This is the moving member of a fibre-optic switch: it carries one output fibre past eight fixed fibre ends. Datum is the top centre of a miniature ball carriage that runs along x, with M2 holes 8 mm apart in x and 12 in y. The fibre's ferrule, 3 mm in diameter and 22 long, lies along y at x 0, 2.7 mm above the datum, and must be adjustable lengthwise to leave 0.15 mm to the fixed ends, whose face is at y 9.8. An actuator rod with an M3 end arrives along x, 7 mm up, and pushes with up to 25 N. A 3 mm flag must hang at x -6, y -27, down to 6 mm below the datum, for the home sensor. Travel is ±4 mm; yearly need 150.

Four things meet within a few millimetres, so one milled 6061 block, 18 x 18 x 10 mm, holds them all without joints.

The ferrule slides in a reamed bore of 3.02 mm through the full 18 mm, long enough to keep it straight. It is set against a feeler and locked by an M2.5 screw from above. The block's face stops at y 9, 0.8 mm short of the fixed ends, so only the ferrule comes near them.

The rod's M3 thread enters the side at 7 mm, above the ferrule's bore, with about 1.9 mm of metal between at the end of its tapping hole. The locking screw stands at y -4 to pass beside that thread.

The carriage screws go straight down at the four corners, clear of both bores. A thin arm, 6 mm wide, reaches out to y -31 and holds the flag, a pressed dowel. That keeps the sensor away from the optics at little extra mass.

The model, in FreeCAD:

```python
"""Scanning block."""

import math
import FreeCAD as App
import Part
from FreeCAD import Vector

UP = Vector(0, 0, 1)
DOWN = Vector(0, 0, -1)
RIGHT = Vector(1, 0, 0)
AFT = Vector(0, 1, 0)
SIDES = (-1, 1)


def square(across, along=None, at=(0, 0)):
    return [(at[0] + a * across / 2, at[1] + b * (along or across) / 2) for a in SIDES for b in SIDES]


PITCH = {2: 0.4, 2.5: 0.45, 3: 0.5, 4: 0.7, 5: 0.8}
CLEARANCE = {2: 2.4, 2.5: 2.9, 3: 3.4, 4: 4.5, 5: 5.5}
DOWEL, PRESS, SLIP = 3, -0.03, 0.02  # reamed holes: under size where a pin is pressed in, over where it slides in
GUIDES = {7: (7, 4.8, 15, 2, 2.3, 40, 8, 1.5, 17, 22.5, 8, 12, 2.5)}
SCAN_BLOCK = 18
SCAN_T = 10
SCAN_WING = (-6, -27)
SCAN_HEAD = GUIDES[7][6]  # height of the block's underside above the scanner's base
FIBRE_Z = 10.7 - SCAN_HEAD
ROD_Z = 15 - SCAN_HEAD
FERRULE_D = 3
FERRULE_SCREW = (Vector(0, -4, FIBRE_Z + FERRULE_D / 2 + 5), UP)


# A place is a point on a face and the face's outward normal; holes go in against the normal.
def drill(places, d, depth, start=0):
    return [Part.makeCylinder(d / 2, depth, p - n * start, n * -1) for p, n in places]


def clear(places, size, depth, start=0):
    return drill(places, CLEARANCE[size], depth + 0.2, start - 0.1)


def blind(places, d, depth, start=0):
    """A drilled hole with its point."""
    tip = d / 2 * math.tan(math.radians(20))
    points = [Part.makeCone(d / 2, 0, tip, p - n * (start + depth), n * -1) for p, n in places]
    return drill(places, d, depth, start) + points


def tap(places, size, start, depth):
    """A thread that begins start under the screw's head, drilled three pitches deeper."""
    thread = drill(places, size, depth + 0.1, start - 0.1)
    return thread + blind(places, size - PITCH[size], 3 * PITCH[size], start + depth)


def outline(points, radius):
    """A plate's outline with all corners rounded."""
    corners = []
    for i, (u, v) in enumerate(points):
        p = Vector(u, v, 0)
        a = (Vector(*points[i - 1], 0) - p).normalize()
        b = (Vector(*points[(i + 1) % len(points)], 0) - p).normalize()
        angle = a.getAngle(b) / 2
        setback = radius / math.tan(angle)
        middle = (a + b).normalize() * (radius / math.sin(angle) - radius)
        corners.append((p + a * setback, p + middle, p + b * setback))
    edges = []
    for i, corner in enumerate(corners):
        edges.append(Part.LineSegment(corners[i - 1][2], corner[0]).toShape())
        edges.append(Part.Arc(*corner).toShape())
    return Part.Face(Part.Wire(edges))


half, (x, y) = SCAN_BLOCK / 2, SCAN_WING
plate = outline([(-half, half), (-half, y - 4), (x + 3, y - 4), (x + 3, -half), (half, -half), (half, half)], 2.2)
block = plate.extrude(Vector(0, 0, SCAN_T))

holes = clear([(Vector(u, v, SCAN_T), UP) for u, v in square(*GUIDES[7][10:12])], 2, SCAN_T)
holes += drill([(Vector(x, y, 2 - SCAN_HEAD), DOWN)], DOWEL + PRESS, 20)
holes += tap([(Vector(half, 0, ROD_Z), RIGHT)], 3, 0, 6)
holes += drill([(Vector(0, half, FIBRE_Z), AFT)], FERRULE_D + SLIP, SCAN_BLOCK + 2)  # the output fibre's ferrule
holes += drill([FERRULE_SCREW], 2.5, 8 + FERRULE_D / 2, -3)
for hole in holes:
    block = block.cut(hole)

result = block
Part.show(result)
```
